Cameras and other payloads hang under a drone's hull on rubber mounts, but the belly is thin and curves away where the mounts need to be. A piece between hull and mounts must solve that. x and y are from the craft's centre, z from the ground.

- Hull: flat belly at z = 137, 1.8 mm thick, out to about 58 mm from the centre lines; beyond that it rises, reaching 64 mm at z = 140 and 69.5 mm at z = 146.
- Two M3 screws come down from inside the hull at (46, −32) and (46, −12).
- Four rubber mounts, 7 mm across and 6 mm high, with M3 studs 4 mm long pointing up, at x = 39 and 63, y = −45 and −7. The payload's top face is at z = 127.
- A battery bay's wall stands at x = 3.5.
- Load: 11 N down, which is 350 g at three times its weight (10.3 N), rounded up.
- 100 a year.

The outer two mounts, at x = 63, lie past the flat of the belly, so the piece has to reach out beyond it. A flat plate 6 mm thick would do that: the hull rises away from it, and each stud would still have 4 mm to hold in. Following the curve only fills the gap between plate and hull. Sintered PA12 copies that curve without tooling, printed on its flat underside, but the filling takes powder and makes the part 15.5 mm high instead of 6. Where an open gap doesn't matter, lower the block's top to z = 137 and print the plate; the model still has it at z = 146.5.

The block is 41 × 86 mm. It is 6 mm thick under the belly and climbs the flank to z = 146.5. It bears on the flat only and clears the curve by 0.3 mm, so a small error in the hull can't make it rock.

The load is light: 11 N over four mounts averages under 3 N each. M3 inserts take both the mounts' studs and the two screws from the hull. At their full 4 mm the inner two studs would end level with the face that bears on the belly, and one that is slightly long would hold the saddle off the hull. These two are therefore cut to 3.5 mm before they go in, which leaves 0.5 mm free and still gives them more than their own diameter of thread. Their inserts are 4 mm long too, and are melted in with a flat block held against that face, so that they can't stand proud of it. The rubber mounts sit in recesses 2 mm deep and 10 mm across, which puts their seats at z = 133 for the payload's height and leaves 1.5 mm all round for the rubber to move. The lower edges are rounded by 1.5 mm.

The model, in FreeCAD:

```python
"""Payload saddle."""

import math
import FreeCAD as App
import Part
from FreeCAD import Vector

HULL_ROWS = [(137, 58, 5), (140, 64, 5.5), (146, 69.5, 6), (155, 75.5, 6), (163, 82, 6), (170, 86.5, 6.5), (176, 88, 6.5), (183, 85, 6.5),
             (192, 76.5, 6.5), (201, 67, 5.2), (210, 57, 3.6), (220, 43, 2.6), (228, 26, 2.2), (231.5, 12, 2), (232.5, 2, 2)]
BELLY_Z = HULL_ROWS[0][0]
BAY_EDGE = 1.5
DAMPER_D, DAMPER_H = 7, 6
CAMERA_Y = -26
SADDLE_W, SADDLE_L, SADDLE_X, SADDLE_Z, SADDLE_TOP = 41, 86, 51, 131, 146.5
CAMERA_TOP = 127
SADDLE_SCREWS = [(46, -32), (46, -12)]
CAMERA_DAMPERS = [(SADDLE_X + x, CAMERA_Y + y) for x in (-12, 12) for y in (-19, 19)]
UP = Vector(0, 0, 1)
DOWN = Vector(0, 0, -1)


def insert_holes(places, thread, depth, direction):
    return [Part.makeCylinder((thread + 1) / 2, depth, place, direction) for place in places]


def hull_section(z, half, fullness):
    turns = [k * math.pi / 16 for k in range(32)]
    radii = [half / (abs(math.cos(a)) ** fullness + abs(math.sin(a)) ** fullness) ** (1 / fullness) for a in turns]
    points = [Vector(r * math.cos(a), r * math.sin(a), z) for r, a in zip(radii, turns)]
    curve = Part.BSplineCurve()
    curve.interpolate(Points=points, PeriodicFlag=True, Parameters=[float(k) for k in range(len(points) + 1)])
    return Part.Wire([curve.toShape()])


def hull_body(wall=0.0):
    """The hull's outside, dome and belly, as one loft; a negative wall enlarges it by that much all round."""
    rows = []
    for k, (z, half, fullness) in enumerate(HULL_ROWS):
        below, above = HULL_ROWS[max(k - 1, 0)], HULL_ROWS[min(k + 1, len(HULL_ROWS) - 1)]
        slope = math.atan2(above[0] - below[0], above[1] - below[1]) if k else 0
        rows.append((z + wall * math.cos(slope), half - wall * math.sin(slope), fullness))
    return Part.makeLoft([hull_section(*row) for row in rows], True, False, False, 8)


SADDLE_INSERTS = [Vector(x, y, BELLY_Z) for x, y in SADDLE_SCREWS]
DAMPER_INSERTS = [Vector(x, y, CAMERA_TOP + DAMPER_H) for x, y in CAMERA_DAMPERS]

saddle = Part.makeBox(SADDLE_W, SADDLE_L, SADDLE_TOP - SADDLE_Z,
                      Vector(SADDLE_X - SADDLE_W / 2, CAMERA_Y - SADDLE_L / 2, SADDLE_Z))
saddle = saddle.makeFillet(2, [e for e in saddle.Edges if e.BoundBox.ZLength > 1])
saddle = saddle.makeFillet(BAY_EDGE, [e for e in saddle.Edges if e.CenterOfMass.z < SADDLE_Z + 0.01])

# It bears on the belly's flat, and clears the curve
above_belly = Part.makeBox(200, 200, 100, Vector(-100, -100, BELLY_Z))
saddle = saddle.cut(hull_body(-0.3).common(above_belly))

cuts = [Part.makeCylinder(DAMPER_D / 2 + 1.5, DAMPER_H, place, DOWN) for place in DAMPER_INSERTS]
# The inner mounts' holes open on the bearing face: their studs are cut to 3.5 mm, and their inserts set flush
cuts += insert_holes(DAMPER_INSERTS, 3, SADDLE_TOP - SADDLE_Z, UP)
cuts += insert_holes(SADDLE_INSERTS, 3, SADDLE_TOP - SADDLE_Z, DOWN)
for tool in cuts:
    saddle = saddle.cut(tool)

result = saddle
Part.show(result)
```
